Design the seat on which a robot arm stands. The datum is the centre of the arm's mounting face.

- Above: the arm's base flange, 220 mm in diameter. It has six M8 screws on a 203 mm circle, the first at 30°, which reach 10 mm below the face. Two 8 mm locating pins sit on the same circle at 75° and 255° and reach 12 mm down.
- Below: a steel column, 194 mm outside diameter with a 5 mm wall, cut to suit your thickness.

The arm's base is open underneath and must be closed against dust and splashes. The arm pulls with up to 850 N m in any direction. It needs a seat flat within 0.05 mm in the finished frame. Quantity: 120 a year.

A solid disc closes the open base without a separate cover. I turn it from S235, which welds to the column, at 250 mm diameter, so it stands 15 mm proud of the arm's flange all round.

The thickness is 15 mm: the pins need 12 and the screws 10. The worst screw sees about 4 × 850 / (6 × 0.203) = 2.8 kN, little for an M8.

Welding would pull a finished seat out of flat. The disc is therefore welded with 1 mm of stock on its upper face, then faced. The threads and pin holes are cut in the finished seat as well. The threads run out only 0.5 mm outside the column's wall, where the weld lies, which is another reason to cut them last. The pin holes are 0.03 mm under size, so they grip the pins.

The model, in OpenSCAD:

```openscad
// Pedestal top. Solid, as it closes the arm's base from below. It is welded with stock on the arm's seat, which is then faced flat.

$fn = 96;
eps = 0.01;

PRESS = 0.03;  // off a hole that grips a dowel
BASE_PCD = 203;
PEDESTAL_TOP = 250;
PEDESTAL_TOP_T = 15;
DOWEL_TURN = 75;
stock = 0;

module circle_of(pcd, count, start = 0) {
    for (k = [0 : count - 1])
        rotate([0, 0, start + 360 * k / count])
            translate([pcd / 2, 0, 0])
                children();
}

module hole(d) {
    translate([0, 0, -PEDESTAL_TOP_T - eps])
        cylinder(d = d, h = PEDESTAL_TOP_T + stock + 2 * eps);
}

module plate() {
    r = PEDESTAL_TOP / 2;
    chamfer = 1;
    rotate_extrude($fn = 360)
        polygon([
            [0, -PEDESTAL_TOP_T],
            [r - chamfer, -PEDESTAL_TOP_T],
            [r, -PEDESTAL_TOP_T + chamfer],
            [r, -chamfer],
            [r - chamfer - stock, stock],
            [0, stock]
        ]);
}

difference() {
    plate();
    circle_of(BASE_PCD, 6, start = 30) hole(8);
    circle_of(BASE_PCD, 2, start = DOWEL_TURN) hole(8 - PRESS);
}
```
